- The platform in a robot that is pushed up 60 mm and carries a slewing ring with a 1,000 kg rack on it.
- Datum: the ring's seat, z = 0, and its centre; x forward, y left.
- Ring: 356 mm bore, eight M8 screws on a 382 mm circle.
- Four lifting links: pins along y at x = 152 and −168, z = −32, with the links' inner faces at y = ±131. Up to 6.1 kN each.
- Four upright 20 mm guide posts at x = ±85, y = ±250, in bushes of 25 mm outside.
- Turning drive, hung below: axis at x = 256.5, y = −93.4; flange at z = −19, pilot 80 mm, four M8 on a 100 mm circle.
- A camera well about 140 mm across passes through the middle.
- A gear reaches up to z = −29 at x = −130, y = 68 to 98, when the platform is down.
- Buffer rings, 32 mm across and 4 mm thick, lie round the guide posts above and below the bushes.
- Also screwed on: the well's liner (three M4 on a 236 mm circle, one at y = 0 in front), a guard over the drive's pinion (three M4, 50 mm from its axis to the front, left and right), an M12 × 1 switch at x = 0, y = 261, and a cable clamp below (two M6 at x = 149 and 207, y = 45, face at z = −59).
- Three M10 lifting eyes on a 288 mm circle, one at x = 0 on the left.
- 800 a year.

The load comes down on a ring and leaves through four pins close to it, with guides further out. That suits a thin plate with ribs where the forces run. I sand cast it in A356, ribs up in the mould, because one casting gives lugs, bosses and ring seat together at a volume too small for a die.

The plate is 7 mm thick. A circular rib runs just inside the ring's screws, radial ribs tie it to the central opening, and two 14 mm beams run from guide to guide. The opening is 156 mm across.

The guide bosses reach down 66 mm below the seat. Each is counterbored from above, so that a buffer can lie on the floor of the hole. Slots milled on both sides bring each lug to 17 mm, with a 22 mm hole for a steel pin seat. The slots also cut the circular rib beside each lug, to 3 mm of its 17 mm depth. There the steel ring, 29 × 22 mm in section and some eight times as stiff as the seat under it, carries the bending across.

The drive's pad is faced to 14 mm thick. Over the gear a pocket is milled to z = −23, which leaves 6 mm above the teeth. A 3 mm lip centres the ring in its bore.

CAD program (FreeCAD, mm):

```python
"""Deck. Z is measured from the floor with the platform down, so the ring's seat lies at z = 219; x and y are the brief's."""

import math
import FreeCAD as App
import Part
from FreeCAD import Vector


def at(radius, degrees):
    return radius * math.cos(math.radians(degrees)), radius * math.sin(math.radians(degrees))


def lean(height, degrees):
    return height * math.tan(math.radians(degrees))


def circle_of(count, radius, first=0):
    return [at(radius, first + 360 * k / count) for k in range(count)]


def both_sides(*points):
    return [(x, way * y) for x, y in points for way in (1, -1)]


def corners(dx, dy, x=0, y=0):
    return [(x + u * dx, y + v * dy) for u in (1, -1) for v in (1, -1)]


DRAFT, STOCK, ROOT = 1.5, 2, 3
RIB_W = 8
REDUCER_PILOT, REDUCER_BOLT_R = 80, 50
SHAFT_XS = (190, -130)
SHAFT_OFFSET = 38
DECK_PIN_Z = 187
CRANK_T = 19
LUG_Y = 107
SLEEVE_D = 22
SLEEVE_FLANGE_T = 2
MODULE = 3
GEAR_Y = 68
GEAR_W = 30
GUIDES = corners(85, 250)
GUIDE_D = 20
STOP_SEAT_D = 35
STOP_SEAT_Z = 176
GUIDE_BUSH = (GUIDE_D, 25, 25, 30, 3)
DECK_UNDER, DECK_TOP, DECK_RIB_Z, DECK_R, DECK_HOLE_R, DECK_BOSS_Z, DECK_BOSS_R, DECK_EAR_R = 207, 214, 190, 214, 78, 153, 23, 62
GEAR_RELIEF, GEAR_RELIEF_Z, HOIST_R = (70, 40), 196, 144
DECK_RING_RIB, DECK_BEAM_W = (168, 188), 14  # the beams run from guide to guide, and bear the load when the deck lies on its buffers
RING_Z = 219
RING_BORE_R = 178
RING_BALL_R = 207
RING_BOLT_R = 191
RING_GEAR, TURN_PINION, TURN_ANGLE, TURN_FACE_Z = 160, 22, -20, 200
TURN_AT = at(MODULE * (RING_GEAR + TURN_PINION) / 2, TURN_ANGLE)
ZERO_R = 261
GUARD_SCREW_R = 50
LINER_SCREW_R = 118
CLAMP = (70, 16, 16)
CLAMP_SCREW_X = 29
DECK_CLAMP_X = 178
CLAMP_Y = 45
CLAMP_Z = 152
TIGHT = 0.03
CHAMFER = 0.5  # lead-in of every bore and spigot
PITCH = {3: 0.5, 4: 0.7, 5: 0.8, 6: 1, 8: 1.25, 10: 1.5, 12: 1}  # M12 is the fine thread of switches and link pins
CLEAR = {3: 3.4, 4: 4.5, 5: 5.5, 6: 6.6, 8: 9, 10: 11, 12: 12.5}
UP, DOWN = Vector(0, 0, 1), Vector(0, 0, -1)


def revolved(profile):
    """A solid about Z through (radius, z) corners."""
    points = [Vector(r, 0, z) for r, z in profile]
    return Part.Face(Part.makePolygon(points + points[:1])).revolve(Vector(0, 0, 0), UP, 360)


def cutter(where, along, side):
    """A turned cutter that enters at a point; side runs from its mouth to its end."""
    tool = revolved([(0, -1), *side])
    tool.Placement = App.Placement(Vector(*where), App.Rotation(UP, along))
    return tool


def drilled(where, along, d, depth, seat):
    """A plain through hole; seat is a counterbore's diameter and depth."""
    r = d / 2
    return cutter(where, along, [(seat[0] / 2, -1), (seat[0] / 2, seat[1]), (r, seat[1]), (r, depth + 1), (0, depth + 1)])


def tapped(where, along, thread, depth, through=False):
    r = thread / 2
    if through:
        return cutter(where, along, [(r, -1), (r, depth + 1), (0, depth + 1)])
    drill_d, drill_depth = round(thread - PITCH[thread] + 0.01, 1), depth + 3 * PITCH[thread]
    return cutter(where, along, [(r, -1), (r, depth), (drill_d / 2, depth), (drill_d / 2, drill_depth), (0, drill_depth + 0.3 * drill_d)])


def reamed(where, along, d, depth):
    r = d / 2
    return cutter(where, along, [(r + CHAMFER, -1), (r + CHAMFER, 0), (r, CHAMFER), (r, depth + 1), (0, depth + 1)])


def belted(circles, z=0):
    """The outline of a belt round (x, y, radius) circles, given anticlockwise."""
    pairs = list(zip(circles, circles[1:] + circles[:1]))
    normals = []
    for (x0, y0, r0), (x1, y1, r1) in pairs:
        normals.append(math.degrees(math.atan2(y1 - y0, x1 - x0) - math.acos((r0 - r1) / math.hypot(x1 - x0, y1 - y0))))
    edges = []
    for k, ((x0, y0, r0), (x1, y1, r1)) in enumerate(pairs):
        edges.append(Part.makeCircle(r0, Vector(x0, y0, z), UP, normals[k - 1], normals[k]))
        start = Vector(x0, y0, z) + Vector(*at(r0, normals[k]), 0)
        end = Vector(x1, y1, z) + Vector(*at(r1, normals[k]), 0)
        edges.append(Part.makeLine(start, end))
    return Part.Wire(edges)


def slab(width, height, corner, z=0):
    """The outline of a rounded rectangle about the Z axis."""
    dx, dy = width / 2 - corner, height / 2 - corner
    return belted([(dx, dy, corner), (-dx, dy, corner), (-dx, -dy, corner), (dx, -dy, corner)], z)


def prism(outline, length):
    return Part.Face(outline).extrude(Vector(0, 0, length))


def tapered(width, height, corner, rise, slope):
    """A rounded block on z = 0 whose sides lean in by slope degrees; the sizes are those of its top."""
    more = lean(rise, slope)
    if width == height == 2 * corner:
        return Part.makeCone(corner + more, corner, rise)
    return Part.makeLoft([slab(width + 2 * more, height + 2 * more, corner + more), slab(width, height, corner, rise)], True, True)


def cast_pad(x, y, width, height, corner, foot, top, angle=0):
    """A drafted pad, rib or boss with a flared root, from a wall at foot down to top."""
    rise = foot - top
    body = tapered(width, height, corner, rise + 1, DRAFT).translated(Vector(0, 0, -1))
    more = lean(rise - ROOT, DRAFT) - 0.2
    flare = tapered(width + 2 * more, height + 2 * more, corner + more, ROOT, 45)
    pad = body.fuse(flare)
    pad.Placement = App.Placement(Vector(x, y, foot), App.Rotation(UP, angle) * App.Rotation(Vector(1, 0, 0), 180))
    return pad


def cast_boss(x, y, radius, foot, top):
    return cast_pad(x, y, 2 * radius, 2 * radius, radius, foot, top)


def cast_rib(a, b, foot, top, width=RIB_W):
    angle = math.degrees(math.atan2(b[1] - a[1], b[0] - a[0]))
    return cast_pad((a[0] + b[0]) / 2, (a[1] + b[1]) / 2, math.dist(a, b), width, 2, foot, top, angle)


def cast_ring(inner, outer, foot, top):
    """The same as a ring about Z, up or down."""
    way = math.copysign(1, top - foot)
    spread = lean(abs(top - foot), DRAFT) + ROOT
    side = [(foot - way, spread), (foot, spread), (foot + way * ROOT, lean(abs(top - foot) - ROOT, DRAFT)), (top, 0)]
    return revolved([(outer + more, z) for z, more in side] + [(inner - more, z) for z, more in side[::-1]])


CLAMP_SCREWS = [(DECK_CLAMP_X + way * CLAMP_SCREW_X, CLAMP_Y) for way in (1, -1)]
CLAMP_TOP = CLAMP_Z + CLAMP[2] / 2


def bore_through(d, where, along, length):
    """A bore with a lead-in at each end."""
    r = d / 2
    side = [(r + CHAMFER, -1), (r + CHAMFER, 0), (r, CHAMFER), (r, length - CHAMFER), (r + CHAMFER, length), (r + CHAMFER, length + 1)]
    return cutter(where, along, [*side, (0, length + 1)])


LUG_T = CRANK_T - SLEEVE_FLANGE_T
DECK_LUGS = both_sides(*[(x - SHAFT_OFFSET, LUG_Y + LUG_T / 2) for x in SHAFT_XS])
LUG_R = 20
HOIST_EYES = circle_of(3, HOIST_R, 90)  # M10 threads for eye bolts, in the plate inside the ring's bore
RING_SCREWS = circle_of(8, RING_BOLT_R, 22.5)
TURN_SCREWS = corners(*at(REDUCER_BOLT_R, 45), *TURN_AT)
LINER_SCREWS = circle_of(3, LINER_SCREW_R)
GUARD_SCREWS = [at(GUARD_SCREW_R, angle) for angle in (-90, 0, 90)]
RING_PILOT_H, TURN_SEAT = 3, (14.5, 3)


def ring_seat():
    """The slewing ring's seat, with the spigot that centres its bore."""
    less, top, r = lean(RING_PILOT_H, DRAFT), RING_Z + RING_PILOT_H, RING_BORE_R - 0.05
    ring = cast_ring(RING_BORE_R - 8 + less, RING_BALL_R - 4 - less, DECK_TOP, top)
    around = [(r, RING_Z), (RING_BALL_R + 10, RING_Z), (RING_BALL_R + 10, top + 1), (r - CHAMFER, top + 1), (r - CHAMFER, top), (r, top - CHAMFER)]
    return ring.cut(revolved(around))


def deck_casting():
    """A ribbed plate with a seat for the slewing ring."""
    rib = lambda a, b: cast_rib(a, b, DECK_UNDER, DECK_RIB_Z + 1)
    (x, y), ear, side = GUIDES[0], DECK_BOSS_R + 6, DECK_R - 40
    belt = [(x, y, ear), (-x, y, ear), (-side, LUG_Y, 40), (-side, -LUG_Y, 40), (-x, -y, ear), (x, -y, ear), (*TURN_AT, DECK_EAR_R + 4), (side, LUG_Y, 40)]
    less = lean(DECK_TOP - DECK_UNDER, 2 * DRAFT)
    plate = Part.makeLoft([belted(belt, DECK_UNDER), belted([(x, y, r - less) for x, y, r in belt], DECK_TOP)], True, True)
    under = [cast_ring(*DECK_RING_RIB, DECK_UNDER, DECK_RIB_Z), cast_ring(DECK_HOLE_R + 4, DECK_HOLE_R + 11, DECK_UNDER, DECK_RIB_Z + 6)]
    under += [cast_boss(x, y, 9, DECK_UNDER, DECK_RIB_Z + 0.5) for x, y in RING_SCREWS] + [cast_boss(x, y, DECK_BOSS_R, DECK_UNDER, DECK_BOSS_Z) for x, y in GUIDES]
    under += [rib(at(DECK_HOLE_R + 8, angle), at(RING_BORE_R, angle)) for angle in range(30, 360, 60)]
    under += [cast_rib((x, y), (x, -y), DECK_UNDER, DECK_RIB_Z - 0.5, DECK_BEAM_W) for x, y in GUIDES[::2]] + [rib((x, y), (x * 0.2, y * 0.72)) for x, y in GUIDES]
    under += [cast_boss(*TURN_AT, DECK_EAR_R - 1, DECK_UNDER, TURN_FACE_Z), *[cast_boss(x, y, 11, DECK_UNDER, DECK_RIB_Z - 1) for x, y in HOIST_EYES]]
    under += [cast_boss(x, y, 7, DECK_UNDER, CLAMP_TOP) for x, y in CLAMP_SCREWS]
    for x, y in DECK_LUGS:
        lug = cast_pad(x, y, 2 * LUG_R + 4, LUG_T + 2 * STOCK, 3, DECK_UNDER, DECK_PIN_Z - LUG_R)
        outline = belted([(x, DECK_PIN_Z, LUG_R - 1), (x, DECK_TOP, LUG_R + 8)], -300)
        under.append(lug.common(prism(outline, 600).rotated(Vector(0, 0, 0), Vector(1, 0, 0), 90)))
    casting = plate.fuse(ring_seat()).multiFuse(under).removeSplitter()
    return casting.cut(Part.makeCone(DECK_HOLE_R, DECK_HOLE_R + 0.5, 9, Vector(0, 0, DECK_UNDER - 1)))


def deck_holes():
    holes = [tapped((x, y, RING_Z), DOWN, 8, 21) for x, y in RING_SCREWS] + [tapped((x, y, DECK_TOP), DOWN, 4, DECK_TOP - DECK_UNDER, True) for x, y in LINER_SCREWS]
    holes += [tapped((x, y, DECK_TOP), DOWN, 10, DECK_TOP - DECK_RIB_Z + 1, True) for x, y in HOIST_EYES]
    holes += [drilled((x, y, DECK_TOP), DOWN, CLEAR[8], DECK_TOP - TURN_FACE_Z, TURN_SEAT) for x, y in TURN_SCREWS] + [tapped((0, ZERO_R, DECK_TOP), DOWN, 12, DECK_TOP - DECK_UNDER, True)]
    holes += [tapped((TURN_AT[0] + x, TURN_AT[1] + y, DECK_TOP), DOWN, 4, 8) for x, y in GUARD_SCREWS]
    holes += [reamed((x, y, DECK_BOSS_Z), UP, GUIDE_BUSH[1] - TIGHT, STOP_SEAT_Z - DECK_BOSS_Z) for x, y in GUIDES]
    holes += [tapped((x, y, CLAMP_TOP), UP, 6, 12) for x, y in CLAMP_SCREWS]
    return holes + [reamed((x, y + math.copysign(LUG_T / 2, y), DECK_PIN_Z), Vector(0, -math.copysign(1, y), 0), SLEEVE_D, LUG_T) for x, y in DECK_LUGS]


LUG_CUT = (72, 12, DECK_PIN_Z + 17)  # the slots that bring a lug to width: length, width, floor
LUG_SLOTS = [(x, y + way * (LUG_T + LUG_CUT[1]) / 2) for x, y in DECK_LUGS for way in (1, -1)]

deck = deck_casting()
slot_r = LUG_CUT[1] / 2
reach = LUG_CUT[0] / 2 - slot_r
deck = deck.cut([prism(belted([(x - reach, y, slot_r), (x + reach, y, slot_r)], LUG_CUT[2] - 60), 60) for x, y in LUG_SLOTS])
relief = prism(slab(*GEAR_RELIEF, 10), 20)
deck = deck.cut(relief.translated(Vector(SHAFT_XS[1], GEAR_Y + GEAR_W / 2, GEAR_RELIEF_Z - 20)))  # room over the lift gear
deck = deck.cut(bore_through(REDUCER_PILOT, (*TURN_AT, TURN_FACE_Z), UP, DECK_TOP - TURN_FACE_Z))
# the upper buffer lies on the floor of each counterbore
deck = deck.cut([Part.makeCylinder(STOP_SEAT_D / 2, DECK_TOP - STOP_SEAT_Z + 1, Vector(x, y, STOP_SEAT_Z)) for x, y in GUIDES])
deck = deck.cut(deck_holes())

result = deck.removeSplitter()
Part.show(result)
```
